- The pivot of a drone's folding arm, which also clamps the joint so that friction brakes it.
- Datum: the joint's middle, along the pin's axis.
- Arm: two plastic bushes, bore 6.1, outer faces at +12 and −12.
- Fork ear A: +12.5 to +18, hole 10 with a flat 3.7 from its axis, the flat's corners rounded to 1.6.
- Fork ear B: −12 to −18, round hole 6.0.
- Outside ear B: two disc springs, bore 5.2, together 1.06 high, then an M5 lock nut 6.2 high.
- The clamp must press the bushes against ear B with 650 N. Folding must not loosen the nut.
- Worst radial load: 2,250 N from the arm, shared by both ears.
- Used outdoors; goes in from ear A by hand.
- 960 a year.

The radial load governs. Each ear takes 1,125 N about 9 mm from the centre of its half of the arm's load, so bending reaches 1,125 × 9 / 20.9 mm³ = 480 MPa. Soft stainless would bend. The pin is turned from 420, hardened, ground and passivated.

- A 9.94 mm collar with a flat slides in ear A's keyed hole. It passes the clamp force to the bush, and the flat keeps the pin from turning under the nut.
- The collar is 6 mm long: it fills the ear and reaches the bush, 0.5 mm proud of the ear's inner face.
- The shank is 5.97 mm, a running fit in the bushes and a close one in ear B.
- A 1 mm cone leads down to the 5 mm end. It helps the pin through the bushes and ends inside ear B, clear of the springs.
- The end stands 39 mm from the collar's face, 1.7 mm past the nut.
- 650 N on the M5 thread is only 46 MPa.

CAD program (CadQuery, mm):

```python
"""Hinge pin. The collar's friction face lies on z = 0, which is +12 from the joint's middle, and z runs toward ear B."""

import cadquery as cq

PIN_D = 6
PIN_PLAY = 0.03
PIN_L = 39
PIN_TIP = 0.3
PIN_END_D, PIN_SHANK_L, PIN_CONE = 5, 28.5, 1  # the cone to the threaded end leads into the bushes and lies inside the ear, clear of the disc springs
COLLAR = (9.94, 3.6, 1.7)
COLLAR_L = 6


def lathed(points):
    """A solid of revolution about z through points (radius, z)."""
    return cq.Workplane("XZ").polyline(points).close().revolve(360, (0, 0), (0, 1))


def collar(d, flat, corner):
    beyond_flat = cq.Workplane("XY").box(d, d, 3 * COLLAR_L).translate((-flat - d / 2, 0, 0))
    return (
        cq.Workplane("XY")
        .circle(d / 2)
        .extrude(-COLLAR_L)
        .cut(beyond_flat)
        .edges("|Z and <X")
        .fillet(corner)
    )


shank, end = (PIN_D - PIN_PLAY) / 2, PIN_END_D / 2
pin = (
    collar(*COLLAR)
    .union(lathed([(0, 0), (shank, 0), (shank, PIN_SHANK_L), (end, PIN_SHANK_L + PIN_CONE), (end, PIN_L), (0, PIN_L)]))
    .faces(">Z")
    .edges()
    .chamfer(PIN_TIP)
)

result = pin
```
